This piece tops a bicycle's seat post and carries the saddle's clamp. Datum: the centre of the post's top; the post leans 15° back.
- Post: aluminium tube, 25.4 mm outside, bored 21.5 mm for 43 mm down. The joint is permanent.
- The clamp tilts about a level cross axis, 24 mm behind and 51 mm above the datum. Its lower half, a cradle 32 mm long, reaches 32 mm below that axis, and its underside can be shaped to match this part.
- One M8 × 50 bolt comes up from below into a 12 mm barrel nut on the axis.
- Tilt: at least 5° each way in small steps, holding 80 N m when someone leans on the saddle's nose.
- Load: 1,000 N down, up to 105 mm behind the datum.
- Outdoors, polished. 20,000 a year.

Friction alone is a poor way to hold 80 N m, which is 2.5 kN at a 32 mm radius. The seat is therefore an arc of that radius about the tilt axis, broached with teeth 2.5° apart and 0.6 mm high. The cradle has the same teeth, and the bolt only has to keep them together.

Below the seat, a lug 27 mm wide leans back from the post's line to lie level under the clamp. The bolt passes through it in an 8.5 mm hole, with its head in a 14 mm recess and 12 mm of metal between head and teeth.

The lug grows out of a round neck that matches the post. A solid spigot reaches 40 mm down into the tube, 0.04 mm oversize and knurled, and is pressed in for good. The rider's 105 N m bends it at about 108 MPa, which 6061-T6 carries. The piece is forged, and only spigot, seat and bolt hole are machined.

The model, in FreeCAD:

```python
"""Post head."""

import math
import FreeCAD as App
import Part
from FreeCAD import Vector

LEAN = 15  # head and seat tubes stand at 75 degrees
POST_D = 25.4
SPIGOT_D = 21.5
SPIGOT_L = 40
SETBACK, RAILS_AT, LUG_W, RAIL_BOLT_L = 24, 34, 27, 50  # the middle of the clamp, from the post's top
POST_LUG = [(2, 2, 4), (SETBACK + 11, 3, 6), (SETBACK + 16, 27.5), (-6, 27.5, 4)]  # the upper rear corner goes with the cradle
TILT_AT = 17
CRADLE_R = 32
BARREL_NUT = (12, 20)
SERRATION, SERRATION_H, SERRATED = 2.5, 0.6, 45  # teeth on cradle and head lock the tilt: degrees apart, height, degrees each way
RAIL_BOLT_SEAT = RAIL_BOLT_L - BARREL_NUT[0] / 2  # below the nut's axis
RAIL_HOLE = 8.5


# seen from the side, level with the rails
def leaned(shape):
    """Turn a shape drawn level with the rails to its place on the post."""
    return shape.rotated(Vector(0, 0, 0), Vector(0, 1, 0), -LEAN)


def outline(corners, y=0, inset=0):
    """A closed outline at y from corners (x, z) or (x, z, radius), moved in by inset."""
    points, runs = [Vector(c[0], y, c[1]) for c in corners], []
    for before, here, after, corner in zip(points[-1:] + points, points, points[1:] + points[:1], corners):
        u, v = (here - before).normalize(), (after - here).normalize()
        turn = u.getAngle(v)
        inward = (v - u).normalize()
        tip = here + inward * (inset / math.cos(turn / 2))
        radius = corner[2] - inset if corner[2:] else 0
        cut = radius * math.tan(turn / 2)
        middle = tip + inward * (radius / math.cos(turn / 2) - radius)
        runs.append((tip - u * cut, middle, tip + v * cut))
    edges = []
    last = runs[-1][2]
    for corner, (start, middle, end) in zip(corners, runs):
        edges.append(Part.LineSegment(last, start).toShape())
        if corner[2:]:
            edges.append(Part.Arc(start, middle, end).toShape())
        last = end
    return Part.Wire(edges)


def serrations():
    """The corners of the teeth, under the tilt's axis."""
    count = round(SERRATED / SERRATION)
    corners = []
    for k in range(-2 * count, 2 * count + 1):
        r, a = CRADLE_R - k % 2 * SERRATION_H, math.radians(k * SERRATION / 2)
        corners.append(Vector(r * math.sin(a), 0, -r * math.cos(a)))
    return corners


def post_head_forging():
    profile = Part.makePolygon([
        Vector(0, 0, 0),
        Vector(POST_D / 2, 0, 0),
        Vector(POST_D / 2, 0, 22),
        Vector(0, 0, 25),
        Vector(0, 0, 0),
    ])
    neck = Part.Face(profile).revolve(Vector(0, 0, 0), Vector(0, 0, 1), 360)
    rim = [e for e in neck.Edges if all(abs(v.Point.z - 22) < 1e-6 for v in e.Vertexes)]
    neck = neck.makeFillet(6, rim)
    # draft both ways from the parting at y = 0, and rounded edges
    inset = LUG_W / 2 * math.tan(math.radians(5))
    half = Part.makeLoft([outline(POST_LUG), outline(POST_LUG, -LUG_W / 2, inset)], True, True)
    side = min(half.Faces, key=lambda f: f.CenterOfMass.y)
    half = half.makeFillet(2.5, side.Edges)
    lug = half.fuse(half.mirror(Vector(0, 0, 0), Vector(0, 1, 0)))
    return neck.fuse(leaned(lug))


spigot = Part.makeCylinder((SPIGOT_D + 0.04) / 2, SPIGOT_L, Vector(0, 0, -SPIGOT_L))  # knurled
spigot_end = min(spigot.Faces, key=lambda f: f.CenterOfMass.z)
spigot = spigot.makeChamfer(0.4, spigot_end.Edges)

# all that lies over the teeth
teeth = serrations()
cradle = Part.Face(Part.makePolygon([*teeth, Vector(teeth[-1].x, 0, 0), Vector(teeth[0].x, 0, 0), teeth[0]]))
cradle = cradle.extrude(Vector(0, 2 * LUG_W, 0))
cradle = cradle.translated(Vector(SETBACK, -LUG_W, RAILS_AT + TILT_AT))

RAIL_BOLT = Vector(SETBACK, 0, RAILS_AT + TILT_AT)  # on the nut's axis
bolt_end = RAIL_BOLT - Vector(0, 0, RAIL_BOLT_L)
rail_hole = Part.makeCylinder(RAIL_HOLE / 2, RAIL_BOLT_L, bolt_end)
bolt_seat = Part.makeCylinder(14 / 2, RAIL_BOLT_L - RAIL_BOLT_SEAT, bolt_end)

result = post_head_forging().fuse(spigot)
for cutter in (cradle, rail_hole, bolt_seat):
    result = result.cut(leaned(cutter))
result = result.removeSplitter()
Part.show(result)
```
